A modular leg clamps onto this adapter with four set screws, and it carries everything: a 120 kg wearer, 195 N m at push-off, millions of steps, sweat.

The receiver's side is standard. It wants four faces undercut 15°, 16 mm across at the top, ending 12 mm above a dome that the receiver itself sits on. The dome belongs to an aluminium block. It has a 25 mm radius, a flat top 17.9 mm across and a square pocket, 18.1 mm wide with 4.5 mm corners, 3.5 mm deep. Take the pocket's floor as datum. Below it run a 13 H6 bore, 14.5 mm deep with a 0.5 mm chamfer at its mouth, and then 9 mm of M6 thread on the same axis. The block may be warmed to 100 °C for fitting.

The adapter mustn't turn, rock or work loose. A low-head M6 screw, 10 mm across its head and 4 mm high, is available. Count on 1,000 a year.

Three loads come in, and each gets its own feature. Twist goes into a square foot, 18 mm wide, sunk in the pocket. The set screws' push goes into a ground spigot, 0.03 mm over the 13 mm bore. At 100 °C the bore opens by only 0.024 mm, so the spigot is pressed in while the block is warm. At 14 mm it is longer than it is wide, which keeps the adapter from rocking. Their pull goes to the M6 screw through the middle.

Undercut faces make a narrow neck: 11.5 mm across, with a 6.6 mm hole in it. So the material is stainless 420, turned from both ends, its faces milled, then hardened and polished. A 3 mm radius runs each face out into the foot, where a sharp corner would crack.

The top stands 15.5 mm above the pocket's floor, 12 mm over the dome. A round band, 17.5 mm across and 2.6 mm high, crowns the faces. The screw's head sinks 4 mm deep, so the wall below stays whole.

The block sets two more sizes. The radius at the spigot's root is 0.6 mm and spreads to 13.8 mm across, inside the bore's 14 mm chamfer; a radius of 1 mm would spread to 14.6 mm, and the foot would stand 0.05 mm off the pocket's floor. The foot's corners are 2.3 mm high where the dome has fallen to 2.7 mm; at 3 mm they would stand 0.3 mm proud, and a tilted receiver could ride on them. At 2.6 mm the corners would clear, but the 2 mm radius inside them would still stand up to 0.26 mm over the dome, beside its flat top.

CAD program (build123d, mm):

```python
"""Pyramid."""

from build123d import *

LEAD_IN = 0.5
PYRAMID_H, PYRAMID_D, PYRAMID_AF, PYRAMID_ANGLE, PYRAMID_EDGE = 15.5, 17.5, 16, 15, 0.3
BAND_H, BAND_R, NECK_R = 2.6, 1, 3  # a full round band crowns the faces; the radii that run them out under the band and into the foot
FOOT_AF = 18
FOOT_CORNER = 4.5
FOOT_T = 3.5
FLANGE_D, FLANGE_T, FLANGE_FILLET = 22, 2.3, 2  # the round from which the foot is cut; its thickness is the height of the foot's corners, which stay under the dome with their fillet
SPIGOT_D = 13
SPIGOT_L = 14
SPIGOT_TIGHT = 0.03
SPIGOT_RELIEF_R = 0.6  # it ends inside the chamfer of the bore
SPIGOT_RELIEF = 0.2
BOLT_RECESS_D = 10.5
BOLT_HOLE_D = 6.6
BOLT_HEAD_H = 4


def outline(corners):
    """A face through corners (u, v, radius)."""
    face = Face(Wire.make_polygon([c[:2] for c in corners]))
    face = face if face.normal_at().Z > 0 else -face
    for u, v, radius in corners:
        if radius:
            face = face.fillet_2d(radius, [face.vertices().sort_by_distance((u, v, 0))[0]])
    return face


FACE = Pos(PYRAMID_AF / 2, 0, PYRAMID_H) * Rot(0, 90 + PYRAMID_ANGLE, 0)  # one face of the pyramid: x runs down it from the top, z out of it


def face_span():
    """Where a face begins and ends along itself, with the radii that run it out under the band and into the foot."""
    band, foot = ((FACE.inverse() * Pos(x, 0, z)).position for x, z in ((PYRAMID_D / 2, PYRAMID_H - BAND_H), (FOOT_AF / 2, FOOT_T)))
    return band.X, foot.X


top, foot = face_span()
with BuildPart() as pyramid:
    with BuildSketch(Plane.XZ) as blank:
        add(outline([(0, 0, 0), (FLANGE_D / 2, 0, 0), (FLANGE_D / 2, FLANGE_T, 0), (PYRAMID_D / 2, FLANGE_T, FLANGE_FILLET), (PYRAMID_D / 2, PYRAMID_H, 0), (0, PYRAMID_H, 0)]))
        chamfer(blank.vertices().group_by(Axis.Y)[-1].sort_by(Axis.X)[-1], PYRAMID_EDGE)
    revolve()
    with BuildSketch():
        RectangleRounded(FOOT_AF, FOOT_AF, FOOT_CORNER)
    extrude(amount=PYRAMID_H, mode=Mode.INTERSECT)
    for turn in range(0, 360, 90):
        with BuildSketch(Plane(Rot(0, 0, turn) * FACE * Rot(90, 0, 0))):
            add(outline([(top, 0, BAND_R), (foot, 0, NECK_R), (foot, FOOT_AF / 2, 0), (top, FOOT_AF / 2, 0)]))
        extrude(amount=FOOT_AF, both=True, mode=Mode.SUBTRACT)
    with BuildSketch(Plane.XZ) as spigot:  # with a round relief at its root
        Rectangle((SPIGOT_D + SPIGOT_TIGHT) / 2, SPIGOT_L, align=(Align.MIN, Align.MAX))
        chamfer(spigot.vertices().group_by(Axis.Y)[0].sort_by(Axis.X)[-1], LEAD_IN)
        with Locations((SPIGOT_D / 2, -SPIGOT_RELIEF_R / 2)):
            Rectangle(2 * SPIGOT_RELIEF_R, SPIGOT_RELIEF_R)
        with Locations((SPIGOT_D / 2 - SPIGOT_RELIEF + SPIGOT_RELIEF_R, -SPIGOT_RELIEF_R)):
            Circle(SPIGOT_RELIEF_R, mode=Mode.SUBTRACT)
        Rectangle(SPIGOT_D - 2 * SPIGOT_RELIEF + 2 * SPIGOT_RELIEF_R, 2 * SPIGOT_L, mode=Mode.INTERSECT)
    revolve()
    with Locations((0, 0, PYRAMID_H)):
        CounterBoreHole(BOLT_HOLE_D / 2, BOLT_RECESS_D / 2, BOLT_HEAD_H)

result = pyramid.part
```
